Top guard for a drone's cage that holds two propellers. Datum (mm): cage's centre on its floor, z up; rotor centres (0, ±53).
- The cage's wall is a slot shape about the rotor centres: inner radius 53.3, outer 54.4, top z 21.5.
- Pillars, 5.4 across, at (±42, 0), top z 21.5, with M2 inserts; M2 x 5 screws with heads 2 high.
- At each end of the wall, on x 0, a nib 3 wide juts inward to radius 52.5, flat underneath at z 18.8, sloped above to z 20.3.
- Propellers: radius 48; hubs up to z 18, blades to z 17.5.
- A flat hand laid on the guard must not reach the blades, yet air must pass with little loss.
- The user's bag allows nothing above z 29.
- It comes off for propeller changes.
- 60,000 a year, dry use.

Air and hand want opposite things, so I use thin, deep ribs: 20 spokes per rotor, 1.2 mm wide. At 35 mm radius they block 24 of 220 mm, about 11%. They are 2.2 mm deep at the hub ring and 3.1 mm at the rim, where they bend most. The top is at z 25, 7 mm above the hubs. Stiffness under a pressing hand needs a test, and near the rim the 15 mm gaps would still let a finger through, and so would the 22 mm opening over each spinning hub.

The rim rests on the cage's wall, and a lip reaches inside it with 0.1 mm of play, which centres the guard. Two M2 screws at the pillars hold the middle, with their heads sunk flush. The far ends would lift, so a loop at each end clicks under the wall's nib.

ABS suits injection moulding, but the loops are no springs themselves: their legs are 1.1 mm thick and only 1.6 mm long, and passing the nib by 0.5 mm would strain them about 30%, where ABS bears 2 or 3%. The rim must twist some 7 degrees between its spokes instead, and again at each propeller change, since the nib is flat underneath and lifting alone frees no loop; try that click, on and off, on a sample machined from ABS before the mould is cut. The ribs are widest at a parting line at z 23 and taper both ways. Only the loops' windows need small slides.

Eight short braces run from pillars and rim into the rings round the rotors, and hold them up there. Each ends within its ring's 1.2 mm width: 1 mm shorter, they would miss the rings by 0.01 to 0.07 mm at their nearest corners and hold up nothing there, and no mould can form such slits.

The model, in CadQuery:

```python
"""Grille."""

import math
import cadquery as cq

BOTH = (1, -1)
WALL = 1.2  # from CAGE_R in to the inner face of the cage's wall
DRAFT = 0.6  # degrees, on long faces
ROOT_R = 0.35
ROTOR_Y = 53
GRILLE_SCREW = (2, 5)
CAGE_R, CAGE_TOP, BAND_TOP = 54.5, 25, 21.5
SPOKES = 20
SPOKE_W = 1.2
SPOKE_STEP = 360 / SPOKES
TOWER_X = 42
BRACES = (((TOWER_X, 0), (30.7, 10.2)), ((51.2, 0), (42.6, 21.4)))  # ribs from pillar and rim, which end inside the rings round the rotors
RIM_R, RIM_W, RIM_SPLIT_Z, LIP_Z = 53.8, 1.4, 23, 20.3
CLIP_W = 6.4
CLIP_R = (51.9, 53.05)
CLIP_Z = 17.4
NIB_W = 3
NIB_Z = 18.8
HUB_RING_R, GRILLE_BOSS_D = 11.7, 6.8
SPOKE_HUB_Z, SPOKE_RIM_Z = 22.7, 21.8


def lean(height, angle=DRAFT):
    return abs(height) * math.tan(math.radians(angle))


def polar(radius, angle):
    return radius * math.cos(math.radians(angle)), radius * math.sin(math.radians(angle))


def oval(radius, z, half):
    """A slot along y: two half circles, half to each side of the middle."""
    return cq.Workplane(origin=(0, 0, z)).slot2D(2 * half + 2 * radius, 2 * radius, 90).val()


def ovals(rows, half):
    """A body through rows of (radius, z)."""
    return cq.Workplane(obj=cq.Solid.makeLoft([oval(r, z, half) for r, z in rows], True))


def pad(xs, ys, root, tip, draft=DRAFT):
    """A block or pocket that has these sizes at its root and narrows toward its tip."""
    (x0, x1), (y0, y1) = sorted(xs), sorted(ys)
    ends = [
        [(x0 + d, y0 + d, z), (x1 - d, y0 + d, z), (x1 - d, y1 - d, z), (x0 + d, y1 - d, z)]
        for z, d in ((root, 0), (tip, lean(tip - root, draft)))
    ]
    wires = [cq.Wire.makePolygon([cq.Vector(*p) for p in end], close=True) for end in ends]
    return cq.Workplane(obj=cq.Solid.makeLoft(wires, True))


def peg(at, d, root, tip, draft=DRAFT):
    """A round boss or hole that is d across at its tip and widens toward its root."""
    ends = ((root, d / 2 + lean(tip - root, draft)), (tip, d / 2))
    wires = [cq.Wire.makeCircle(r, cq.Vector(*at, z), cq.Vector(0, 0, 1)) for z, r in ends]
    return cq.Workplane(obj=cq.Solid.makeLoft(wires, True))


def rib(start, end, section, end_section=None):
    """A straight rib in plan, whose section is given as (across, z)."""
    across = (cq.Vector(*end, 0) - cq.Vector(*start, 0)).normalized().cross(cq.Vector(0, 0, 1))
    ends = [
        cq.Wire.makePolygon([cq.Vector(*at, z) + across * u for u, z in points], close=True)
        for at, points in ((start, section), (end, end_section or section))
    ]
    return cq.Solid.makeLoft(ends, True)


def turned(points, at=(0, 0), start=0, arc=360):
    """The outline (radius, z) revolved about an upright axis."""
    return (
        cq.Workplane("XZ")
        .polyline(list(points))
        .close()
        .revolve(arc, (0, 0, 0), (0, 1, 0))
        .rotate((0, 0, 0), (0, 0, 1), start)
        .translate((*at, 0))
    )


def span(half, middle=0):
    return middle - half, middle + half


WHEELS = ((0, ROTOR_Y), (0, -ROTOR_Y))
SPOKE_ANGLES = [SPOKE_STEP * (k + 0.5) for k in range(SPOKES)]


def clip_window(end):
    ys = end * (ROTOR_Y + CLIP_R[1] + 0.2), end * (ROTOR_Y + CLIP_R[0])
    return pad(span(NIB_W / 2 + 0.3), ys, NIB_Z - 0.1, LIP_Z, draft=0)


def grille_section(width, bottom, top=CAGE_TOP):
    """A rib of the grille: widest at the parting, bevelled on top."""
    half = width / 2
    side = ((half - 0.03, bottom), (half, RIM_SPLIT_Z), (half - 0.03, top - 0.25), (half - 0.25, top))
    return side + tuple((-u, z) for u, z in side[::-1])


def spoke_root(radius, way, bottom):
    """Rounds both corners in which a spoke along x meets a ring's face of this radius: its outside, or with way = -1 its inside."""
    bite = ROOT_R - 0.03
    across = SPOKE_W / 2 + bite
    along = math.sqrt((radius + way * bite) ** 2 - across ** 2)
    halves = []
    for tip in (bottom, CAGE_TOP - 0.4):
        half = pad((along, along - way * 2 * ROOT_R), span(across), RIM_SPLIT_Z, tip, draft=1)
        for side in BOTH:
            half = half.cut(peg((along, side * across), 2 * ROOT_R, tip, RIM_SPLIT_Z, draft=1))
        halves.append(half)
    return halves[0].union(halves[1]).val()


def make_grille():
    wheel_r = ROTOR_Y - 0.08
    at_hub, at_rim = (grille_section(SPOKE_W, z, CAGE_TOP - 0.1) for z in (SPOKE_HUB_Z, SPOKE_RIM_Z))
    lip = CAGE_R - WALL - 0.1
    hub_root = spoke_root(HUB_RING_R + (SPOKE_W + 0.05) / 2, 1, SPOKE_HUB_Z + 0.05)
    rim_root, wheel_root = (spoke_root(r, -1, SPOKE_RIM_Z + 0.1) for r in (RIM_R - RIM_W - 0.2, wheel_r - SPOKE_W / 2))

    grille = (
        ovals(((lip - 0.05, LIP_Z), (lip, BAND_TOP)), ROTOR_Y)
        .union(ovals(((RIM_R - 0.05, BAND_TOP), (RIM_R, RIM_SPLIT_Z), (RIM_R - 0.05, CAGE_TOP - 0.6), (RIM_R - 0.55, CAGE_TOP)), ROTOR_Y))
        .cut(ovals(((RIM_R - RIM_W - 0.1, LIP_Z), (RIM_R - RIM_W - 0.2, RIM_SPLIT_Z), (RIM_R - RIM_W - 0.1, CAGE_TOP)), ROTOR_Y))
    )

    ribs = []
    for x, y in WHEELS:
        ring = [(wheel_r + u, z) for u, z in grille_section(SPOKE_W, BAND_TOP + 0.1, CAGE_TOP - 0.05)]
        hub_ring = [(HUB_RING_R + u, z) for u, z in grille_section(SPOKE_W + 0.05, SPOKE_HUB_Z - 0.2)]
        grille = grille.union(turned(ring, (x, y), 183 if y > 0 else 3, 174)).union(turned(hub_ring, (x, y)))
        for angle in SPOKE_ANGLES:
            start, end = ((x + dx, y + dy) for dx, dy in (polar(HUB_RING_R, angle), polar(wheel_r - 0.15, angle)))
            ribs.append(rib(start, end, at_hub, at_rim))
            place = cq.Location(cq.Vector(x, y, 0), cq.Vector(0, 0, 1), angle)
            outer_root = rim_root if polar(1, angle)[1] * y > 0 else wheel_root
            ribs += [root.moved(place) for root in (hub_root, outer_root)]
    grille = grille.add(ribs).combine()

    for end in BOTH:
        clip = pad(span(CLIP_W / 2), [end * (ROTOR_Y + r) for r in CLIP_R], RIM_SPLIT_Z, CLIP_Z)
        grille = grille.union(clip).cut(clip_window(end))

    radius, head = GRILLE_BOSS_D / 2, CAGE_TOP - GRILLE_SCREW[0]
    boss = (
        (0, BAND_TOP),
        (radius - 0.05, BAND_TOP),
        (radius, RIM_SPLIT_Z),
        (radius - 0.05, CAGE_TOP - 0.3),
        (radius - 0.3, CAGE_TOP),
        (0, CAGE_TOP),
    )
    for side in BOTH:
        grille = grille.union(
            cq.Workplane(obj=rib((side * 9, 0), (side * wheel_r, 0), grille_section(SPOKE_W, SPOKE_RIM_Z - 0.1, CAGE_TOP - 0.08)))
        )
        braces = [rib(*[(side * x, end * y) for x, y in brace], at_rim) for brace in BRACES for end in BOTH]
        grille = grille.add(braces).combine().union(turned(boss, (side * TOWER_X, 0)))

    return (
        grille.copyWorkplane(cq.Workplane("XY", origin=(0, 0, CAGE_TOP)))
        .pushPoints([(side * TOWER_X, 0) for side in BOTH])
        .cboreHole(GRILLE_SCREW[0] + 0.2, 4.2, CAGE_TOP - head, CAGE_TOP - LIP_Z)
    )


result = make_grille()
```
